A vacuum oven's chamber ends in a rim that carries the door gasket. The atmosphere presses a glass pane onto it. Depths are from the cabinet's front face.

- Chamber shell behind the rim: 650 × 902 mm inside, corner radius 25, wall 3 mm. It ends 9.5 mm behind the front face.
- Fixing plate round the shell: its front is level with the shell's end, its opening 659 × 911. It is joined to the rim.
- Cabinet opening round the rim: 690 × 942.
- Gasket: a silicone channel 14.2 wide and 9.5 deep, pushed on by hand and held by 0.8 mm of stretch. It must end 1 mm before the front face. Its outer edge measures 712 × 964.
- The gasket's seat must be flat within 0.1 mm, with no seam along it.
- Load: 0.712 × 0.964 m × 101 kPa = 69 kN, at 250 °C, or 270 in a fault.
- Solvent vapour.
- 150 a year.

The seat decides whether the chamber seals, so I keep the long weld off it. The rim is one ring of 304 bar, closed by a single butt weld. Its seam with the shell lies at the back, inside the chamber, where the two are flush.

The ring is 15 mm wide, which stretches the gasket by the 0.8 asked for. It is 20 deep: 9.5 from the shell to the cabinet's face, and 10.5 in front for the gasket and its 1 mm gap. The seat has about 466 cm², so 69 kN presses on it with only 1.5 MPa.

Cut from plate, a ring of 7 kg would need a blank of 100. Bent bar wastes little. At the 25 mm corners its outer side stretches by 7.5 / 32.5 = 23%, which annealed 304 bears.

Welding warps the ring, so the bar starts 30 deep, with 5 mm to spare on each face. The back is milled before it is joined to the shell, the seat after the chamber's last weld. The seat is then polished.

CAD program (build123d, mm):

```python
"""Gasket lip. One ring, closed by a butt weld. It is flush with the inner wall, and its seam to the shell lies inside the chamber, off the seat.

y = 0 is the seat, 10.5 in front of the cabinet's front face, and y runs toward the back; x and z are measured from the middle of the mouth."""

from build123d import *

ROOM_W = 650
ROOM_H = 902
ROOM_R = 25
LIP_W, LIP_DEEP = 15, 20


def prism(plane, face, span, mode=Mode.ADD):
    """Extrudes a face drawn in a main plane between two values of the third coordinate, or by a width about zero."""
    start, end = span if isinstance(span, tuple) else (-span / 2, span / 2)
    way = Vector(*map(abs, plane.z_dir))
    extrude(Pos(way * start) * (plane * face), end - start, dir=way, mode=mode)


def mouth(offset):
    """The chamber's inner outline, grown by an offset."""
    with BuildSketch() as shape:
        RectangleRounded(ROOM_W + 2 * offset, ROOM_H + 2 * offset, ROOM_R + offset)
    return shape.sketch


with BuildPart() as lip:
    prism(Plane.XZ, mouth(LIP_W), (0, LIP_DEEP))
    prism(Plane.XZ, mouth(0), (0, LIP_DEEP), Mode.SUBTRACT)

result = lip.part
```
